A microscope's viewing head, 6 kg, needs a seat in a horizontal plate. Zero is the plate's underside on the optical axis, z up. The plate is 7 mm thick and has a bore of 82. In its underside are four M3 threads, 4.2 deep, on a circle of 91, at 45° to x and y.

The head ends in a round dovetail, 52 across at its wide lower edge, 6.5 deep, with a 20° flank. It must go on and off without tilting and sit without play. It is clamped with a hex key from the -y side, through a groove in the plate 10 wide with its floor at z 1.5.

An analyzer slider crosses below along y, in a slot 36 wide whose roof is at z -0.5. Keep 36 mm clear for the light. Below the plate there is room 110 across, down to z -10. The seat is wiped with alcohol. 600 a year.

The head must drop in straight and then lock, so the seat is a pocket with an undercut. A 53 mm pocket, 4.5 toward the clamp, lets the dovetail in. Pushed back, it slides under a lip of 48 with the same 20° flank. A 36 mm scallop parts that lip in two, so sideways the head bears on two lips and the clamp screw, three places, which also press it down on its seat. For that, flank must meet flank, so the upright land that ends the undercut, 0.5 high, is opened to 53. At 52 the dovetail's lower edge would meet it while the flanks are still 0.18 apart, and at the lips the head could lift by 0.5. Clamped, the head rests 0.2 beyond the axis, and its edge still clears the land by 0.3.

The M4 clamp thread lies at z 4, in reach of the key groove, with 10 mm of metal to hold it.

Bore, undercut and outside are round, so it is turned from 6061, then anodised. It enters the plate from below. A flange 100 across bears on the underside; four M3 screws carry the head, 15 N each. The ring stands 0.5 above the plate, so the head meets nothing else. A way 36 wide and 4 deep, milled across the flange, lets the analyzer pass; a 40 mm hole passes the light.

The model, in build123d:

```python
"""Head ring. Seat of the viewing head's round dovetail 52: it drops in off centre, and the clamp screw pushes it under two lips."""

from math import cos, radians, sin
from build123d import *

X, Y, Z = Vector(1, 0, 0), Vector(0, 1, 0), Vector(0, 0, 1)
CUT = Mode.SUBTRACT
SIDES = (-1, 1)


def polar(r, angle, *z):
    return (r * cos(radians(angle)), r * sin(radians(angle)), *z)


CLEAR = {2: 2.4, 2.5: 2.9, 3: 3.4, 4: 4.5, 5: 5.5, 6: 6.6, 8: 9}
TOP = 430
HEAD_PLATE_T = 7
ANALYZER_SLOT = (-18, 18, 416, 422.5)
HEAD_RING_D, HEAD_RING_TOP, DOVETAIL_D, HEAD_SCREW_Z = 82, 7.5, 52, 427
DOVETAIL_FLOOR, DOVETAIL_LAND, DOVETAIL_LIP_D, DOVETAIL_ROOT_D = 1, 0.5, 48, 53  # the flank leans 20 degrees between two lands; the lower one clears the dovetail's edge, so that flank meets flank
DROP_IN_D, DROP_IN_Y, SCALLOP_D, SCALLOP_Y = DOVETAIL_D + 1, -4.5, 36, 10  # the head goes in on the clamp's side; the scallop parts the two lips
HEAD_FLANGE_T = 4.5
HEAD_RING_FIT = 0.03
HEAD_RING_SCREWS = [polar(45.5, a, 0) for a in (45, 135, 225, 315)]


def stand(at, along=Z, x_dir=None):
    """The place whose z runs along a direction."""
    return Location(Plane(origin=at, z_dir=along, x_dir=x_dir or (Y if abs(Vector(along).X) > 0.99 else X - Vector(along) * Vector(along).X)))


def outline(points):
    """A closed outline: (u, v) is a corner, (u, v, r) a rounded one, and (u, v, "arc") a point on an arc between its neighbours."""
    corner = lambda k: points[k % len(points)][:2]
    edges = [Edge.make_three_point_arc(corner(k - 1), corner(k), corner(k + 1)) if p[-1] == "arc" else Edge.make_line(corner(k), corner(k + 1))
             for k, p in enumerate(points) if points[(k + 1) % len(points)][-1] != "arc"]
    with BuildSketch() as sketch:
        add(Face(Wire(edges)))
        for u, v, r in (p for p in points if len(p) == 3 and p[2] not in ("arc", 0)):
            fillet(sketch.vertices().sort_by_distance((u, v, 0))[0], r)
    return sketch.sketch


def block(x0, x1, y0, y1, z0, z1, mode=Mode.ADD):
    with Locations(((x0 + x1) / 2, (y0 + y1) / 2, (z0 + z1) / 2)):
        Box(abs(x1 - x0), abs(y1 - y0), abs(z1 - z0), mode=mode)


def turned(profile, mode=Mode.ADD):
    """Revolves (r, z) points about z."""
    revolve(Plane.XZ * outline(profile), Axis.Z, mode=mode)


def bosses(places, along, d, length, mode=Mode.ADD):
    with Locations(*[stand(p, along) for p in places]):
        Cylinder(d / 2, length, align=(Align.CENTER, Align.CENTER, Align.MIN), mode=mode)


def drilled(places, along, d, depth):
    bosses(places, along, d, depth, CUT)


ANALYZER_WAY = (*ANALYZER_SLOT[:2], -55, 55, -HEAD_FLANGE_T, -0.5)
HEAD_RING_FLATS = [(-30, 30, side * HEAD_RING_D / 2, side * ANALYZER_WAY[3], -HEAD_FLANGE_T, 0.3) for side in SIDES]
DOVETAIL_FLANK = [(DOVETAIL_LIP_D / 2, HEAD_RING_TOP - DOVETAIL_LAND), (DOVETAIL_D / 2, DOVETAIL_FLOOR + DOVETAIL_LAND),
                  (DOVETAIL_ROOT_D / 2, DOVETAIL_FLOOR + DOVETAIL_LAND), (DOVETAIL_ROOT_D / 2, DOVETAIL_FLOOR)]
DOVETAIL_RELIEFS = [((0, DROP_IN_Y, HEAD_RING_TOP), DROP_IN_D), ((0, SCALLOP_Y, HEAD_RING_TOP), SCALLOP_D)]


def head_ring_blank():
    r, lip = HEAD_RING_D / 2 - HEAD_RING_FIT, DOVETAIL_LIP_D / 2
    with BuildPart() as part:
        turned([(20, -HEAD_FLANGE_T), (50, -HEAD_FLANGE_T), (50, 0), (r, 0), (r, HEAD_RING_TOP - 0.4), (r - 0.4, HEAD_RING_TOP), (lip + 0.2, HEAD_RING_TOP), (lip, HEAD_RING_TOP - 0.2),
                *DOVETAIL_FLANK, (20, DOVETAIL_FLOOR)])
    return part.part


with BuildPart() as part:
    add(head_ring_blank())
    for place, d in DOVETAIL_RELIEFS:
        drilled([place], -Z, d, HEAD_RING_TOP - DOVETAIL_FLOOR)
    for room in (ANALYZER_WAY, *HEAD_RING_FLATS):
        block(*room, CUT)
    drilled(HEAD_RING_SCREWS, -Z, CLEAR[3], 5)
    drilled([(0, -HEAD_RING_D / 2, HEAD_SCREW_Z - TOP + HEAD_PLATE_T)], Y, 4, 12)

result = part.part
```
